- Job: keep a porcelain cap exactly 1 mm above the porcelain body of a 10 kV bushing, so that the O-ring between them is squeezed by the right amount.
- Datum: the body's flat top, 48 mm across with a 16 mm bore, round a 12 mm stem.
- The O-ring has a 6 mm cord and is 24 mm across outside. It lies round the stem, inside this piece.
- The cap's underside is flat from 27 mm to 50 mm diameter.
- Springs on the stem press the cap down with 3 kN cold and 2 kN hot, for the whole life of the unit.
- A cable pull of 500 N acts up to 57 mm above the datum.
- Outdoors, near a warm conductor, with mineral oil inside the O-ring.
- Yearly need: 600, three on each transformer.

The thickness is a gauge here, so the pad mustn't creep. Rubber would flow under a steady load, and bare porcelain on porcelain would chip. Aramid board of 1 mm is hard enough to hold the gap, gives a little on the fired faces, and stands heat and oil.

The ring is 42 mm outside and 30 mm inside. It stays 3 mm inside the body's edge and leaves 3 mm round the O-ring, which spreads as it is squeezed. Its area is 680 mm², so 3 kN presses with 4.4 MPa.

The cable's pull makes 500 × 57 = 28.5 N m. Against 2 kN this moves the force 14 mm off centre, still inside the pad's 21 mm radius, so the cap can't tip off, though the pad's far edge goes slack. The outline is laser-cut and needs no tool.

The model, in CadQuery:

```python
"""HV cap pad. The cap is drawn down on it, which sets the O-ring's squeeze"""

import cadquery as cq

stem = 12
top_d = 48
cap_pad = 1
cord = 6

outside = top_d - 6
bore = stem + 3 * cord
height = cap_pad

result = cq.Workplane("XY").circle(outside / 2).circle(bore / 2).extrude(height)
```
